Rain must not run down between the rear cover of a robotic mower and the electronics box in front of it. The two flat, upright faces stand 2 mm apart: the cover's is 151.4 mm wide and the box's 150 mm. Below, the gap opens onto the circuit boards in the mower's tub. Only its two ends lie over foam, a seal 3 mm thick on the tub's side walls, which the box and the cover squeeze to 2 mm on either side of the gap. Measured from the free top of that foam, the cover ends 22 mm up, with its lengthwise top edges rounded to 11 mm, and the box goes on higher. The cover is slid forward against the box over its last 11 mm and comes off for service. Ten seals are needed a year.

Rain can enter only at the top and the two sides of the gap, so the seal is an arch whose legs reach down to the foam on the side walls. It is 150 mm wide and 22 mm high, which keeps it 1 mm under the cover's top. The legs end level with the cover's underside, 1 mm below the free top of the foam. Legs that ended at the free top wouldn't seal at their feet, because the box and the cover press that foam down by 1 mm beside them.

Closed-cell foam doesn't soak up water. At 3 mm thick it is squeezed by a third in the 2 mm gap. The cover arrives square to the box, so the foam is pressed and not rubbed; only the feet slide over the foam below, as the cover's underside does. The arch is glued to the cover so that both come off together.

The band is 5 mm wide all round, with outer corners of 10 mm that follow the cover's edges. It is cut from flat sheet by laser, which needs no die for ten pieces a year.

The part in build123d (millimetres):

```python
"""Cover gasket. An arch that closes the gap between the rear cover and the electronics box

It is drawn lying flat: y points up from the free top of the foam below, and the face on z = 0 is glued to the cover.
"""

from build123d import *

FOAM_T = 3
FOAM_GAP = 2
BODY_R = 11
BODY_TOP = 212
TUB_TOP = 187
BOX_HALF = 75

height = BODY_TOP - TUB_TOP - FOAM_T
with BuildPart() as gasket:
    with BuildSketch():
        RectangleRounded(2 * BOX_HALF, 2 * (height - 1), BODY_R - 1)
        RectangleRounded(2 * (BOX_HALF - 5), 2 * (height - 6), BODY_R - 6, mode=Mode.SUBTRACT)
        split(bisect_by=Plane.XZ.offset(FOAM_T - FOAM_GAP), keep=Keep.BOTTOM)  # the legs reach down to the cover's underside
    extrude(amount=FOAM_T)

result = gasket.part
```
